The can houses a small brushed motor and returns its magnets' flux: 118 microwebers, half each way round. Datum: front face on the axis; depths run rearward, in mm; 0 degrees is the wire exit, and angles run counterclockwise seen from the front.

- Front rotor bush, 5.05 across, from 2.5 ahead of datum to 1.0 behind.
- Gearbox plate: 7.3 pilot, right through its 2.2 web. Beyond it turns the motor's pinion, which floats back to 3.25 ahead of datum and must not rub. Two M2.5 screws at radius 9.5, at 72 and 252 degrees, reach 2.2 deep.
- Two brittle arc magnets, centred on 0 and 180 degrees: 31.94 outside diameter, 17 long, front ends at 4.45, with parallel gaps of 11 between them. A spring fills the gap at 270 degrees. They must not shift in a drop.
- End plate, 32.75 across and 1 thick, inner face at 30.2; it closes the motor.
- Encoder base, resting at 32.7: 32.6 spigot, 0.7 long; keys 2.3 wide, 1.3 long, at 92 and 272 degrees.
- The first 2 mm enter a 35.2 bore.

50,000 a year, indoors.

Flux return calls for soft steel, and a deep cup at this volume for drawing, so the can is drawn from 1.2 mm DC01 and zinc plated. The flux in the wall peaks at 90 and 270 degrees. At 90, the tab's opening, the thinner rim and a key notch leave 1.2 x (30.2 - 3) + 0.8 x (2.5 - 1.6) = 33.4 mm2 over the can's full length, which carries 59 / 33.4 = 1.8 T on average: high, but soft steel can. The magnets' 17 mm alone, less the tab's 3, would have to carry 3.5 T, which steel can't, so the can must run on past them.

The wall gives too few threads for the screws. Collars plunged 1 mm inward bring 2.2 mm, nearly five turns. The nose is sized to 5.0 mm for its bush and keeps a 0.5 mm lip in front of it.

Three dimples, 0.6 mm deep, stop the magnets' front ends. A tab as wide as the gap is lanced 1 mm inward at 90 degrees, and the spring opposite wedges both magnets against it. Rearward that leaves only friction, so the magnets are also glued into the bore, which is 0.03 mm larger all round. In a drop at, say, 1000 g, a 10.9 g magnet pulls with 107 N, or 0.16 MPa over its 660 mm2, which a structural adhesive bears many times over.

At the rear the bore opens to 32.8 mm. The end plate lies on that step under four stakes, so staking never loads the magnets. Two notches, 2.5 mm wide, take the encoder's keys.

The part in CadQuery (millimetres):

```python
"""Motor can.

The origin is the brief's datum, with +x toward the wire exit. z runs forward, so depths are negative.
The Z_ stations alone count from the gearbox's mounting face, 20 mm ahead of the datum.
"""

from math import cos, radians, sin
import cadquery as cq

SMALL_LEAD_IN = 0.2
COVER_L = 22
CAN_D, CAN_SHOWN = 34.4, 30.7
OFFSET_ROLL, LEAD_ROLL = 45, 73  # of the gearbox's output shaft and the wire exit, from straight up, counterclockwise seen from the front
MOTOR_SCREW = 2.5
MOTOR_SCREW_PCD = 19
MOTOR_SCREW_ANGLE = 100
CAN_T, CAN_SUNK, CAN_CORNER = 1.2, 2, 1.2
RIM_BORE = 32.8  # the can's rim is thinner, and the end plate lies on the step
NOSE_H, NOSE_BORE, NOSE_LIP, NOSE_RADIUS, NOSE_HOLE_D = 3, 4.8, 0.5, 0.3, 3  # the can's nose as drawn; it is then sized for its bush, down to the lip
COLLAR_D, COLLAR_H = 3.2, 1  # plunged inward for the motor screws' threads
ROTOR_BUSH_D = 5
ROTOR_BUSH_L = 3.5
MAGNET_L = 17
MAGNET_GAP = 11
STOP_L, STOP_DEPTH = 3, 1  # a tab, lanced into the can opposite the clip, which wedges the magnets against its sides
END_PLATE_T, END_PLATE_SUNK = 1, 1.5
DIMPLE_D, DIMPLE_PEG_D, DIMPLE_DEPTH, Z_DIMPLE = 2.2, 1.9, 0.6, -23.5
DIMPLE_ANGLES = [-37.5, 52.5, 187.5]  # the magnets' end stops
STAKE_W, STAKE_DEPTH, STAKE_ANGLE = 2, 0.9, 49
KEY_W, KEY_DEPTH, KEY_ANGLE = 2.5, 1.6, 92
Z_CAN = -COVER_L + CAN_SUNK
Z_RIM = -COVER_L - CAN_SHOWN
Z_MAGNET = Z_DIMPLE - (DIMPLE_PEG_D + MAGNET_L) / 2  # their middle: the dimples' pegs stop them
Z_END_PLATE = Z_RIM + END_PLATE_SUNK
Z_CARRIER = Z_END_PLATE + END_PLATE_T
CAN_L, CAN_BORE = Z_CAN - Z_RIM, CAN_D - 2 * CAN_T


def polar(radius, angle):
    return radius * cos(radians(angle)), radius * sin(radians(angle))


CAN_SCREW_AT = [polar(MOTOR_SCREW_PCD / 2, MOTOR_SCREW_ANGLE + OFFSET_ROLL - LEAD_ROLL + turn) for turn in (0, 180)]


def outline(points):
    """A polygon through (u, v) or (u, v, corner radius)."""
    corners = [point[:2] for point in points]
    sketch = cq.Sketch().polygon(corners + corners[:1])
    for u, v, *radius in points:
        if radius:
            sketch = sketch.reset().vertices(cq.selectors.NearestToPointSelector((u, v, 0))).fillet(radius[0])
    return sketch.reset()


def half_section(points):
    """The section of a round piece, as (radius, z) or (radius, z, corner radius)."""
    return cq.Workplane("XZ").placeSketch(outline(points))


def nose_section(t, side, bore, height):
    """One face of the drawn nose that holds a rotor bush, from the flat sheet to the axis. side: 0 inside, 1 outside."""
    r, top = bore / 2 + side * t, height - (1 - side) * t
    return [(r, (side - 1) * t, NOSE_RADIUS + (1 - side) * t), (r, top, NOSE_RADIUS + side * t), (0, top)]


def can_section(side):
    r = CAN_BORE / 2 + side * CAN_T
    return [(r, -CAN_L), (r, (side - 1) * CAN_T, CAN_CORNER + side * CAN_T)] + nose_section(CAN_T, side, NOSE_BORE, NOSE_H)


def magnet_stop(lean, more=0):
    """The lanced tab between the magnets, its tip leaning that far into the can."""
    r_in, r_out, root = CAN_BORE / 2 - more, CAN_D / 2 + more, Z_MAGNET - Z_CAN - STOP_L / 2
    ring = half_section(
        [(r_in, root), (r_out, root), (r_out - lean, root + STOP_L), (r_in - lean, root + STOP_L)]
    ).revolve(360, (0, 0, 0), (0, 1, 0))
    gap = cq.Workplane("XY", origin=(0, 0, -CAN_L)).box(MAGNET_GAP, CAN_D, CAN_L, centered=(True, False, False))
    return ring.intersect(gap)


STEP_DEPTH = Z_CARRIER - Z_RIM
staked = True

r_in, r_out, r_rim = CAN_BORE / 2, CAN_D / 2, RIM_BORE / 2
can = (
    half_section(can_section(1) + can_section(0)[::-1])
    .revolve(360, (0, 0, 0), (0, 1, 0))
    .cut(cq.Workplane("XY").circle(NOSE_HOLE_D / 2).extrude(NOSE_H + 1))
    .cut(cq.Workplane("XY", origin=(0, 0, NOSE_H - NOSE_LIP)).circle(ROTOR_BUSH_D / 2).extrude(-(ROTOR_BUSH_L + 1)))
    .faces("<Z")
    .workplane(origin=(0, 0, -CAN_L))
    .cskHole(2 * r_rim, 2 * (r_rim + SMALL_LEAD_IN), 90, STEP_DEPTH)
)

screws = cq.Workplane("XY").pushPoints(CAN_SCREW_AT)
can = can.union(screws.circle(COLLAR_D / 2).extrude(-(CAN_T + COLLAR_H)))
can = can.cut(screws.circle(MOTOR_SCREW / 2).extrude(-(CAN_T + COLLAR_H)))

rim = cq.Workplane("XY", origin=(0, 0, -CAN_L))
can = can.cut(rim.polarArray(r_in, KEY_ANGLE, 360, 2).box(4 * CAN_T, KEY_W, KEY_DEPTH, centered=(True, True, False)))

if staked:
    for angle in DIMPLE_ANGLES:
        plane = cq.Plane(
            origin=(*polar(r_in - DIMPLE_DEPTH, angle), Z_DIMPLE - Z_CAN),
            xDir=(0, 0, 1),
            normal=(*polar(1, angle), 0),
        )
        peg = cq.Workplane(plane).circle(DIMPLE_PEG_D / 2).extrude(CAN_T)
        dimple = cq.Solid.makeCone(
            DIMPLE_D / 2 - 0.25,
            DIMPLE_D / 2 + 0.25,
            2 * DIMPLE_DEPTH,
            pnt=plane.toWorldCoords((0, 0, CAN_T)),
            dir=plane.zDir,
        )
        can = can.union(peg).cut(cq.Workplane(obj=dimple))
    can = can.cut(magnet_stop(0, 0.1)).union(magnet_stop(STOP_DEPTH))
    can = can.cut(
        rim.polarArray(r_out, STAKE_ANGLE, 360, 4).box(4 * CAN_T, STAKE_W, STAKE_DEPTH, centered=(True, True, False))
    )
    lips = (
        cq.Workplane("XY", origin=(0, 0, STAKE_DEPTH - CAN_L))
        .polarArray(r_rim - 0.3, STAKE_ANGLE, 360, 4)
        .box(1, 1.5 * STAKE_W, END_PLATE_SUNK - STAKE_DEPTH, centered=(True, True, False))
    )  # the stakes' lips
    can = can.union(lips)

result = can
```
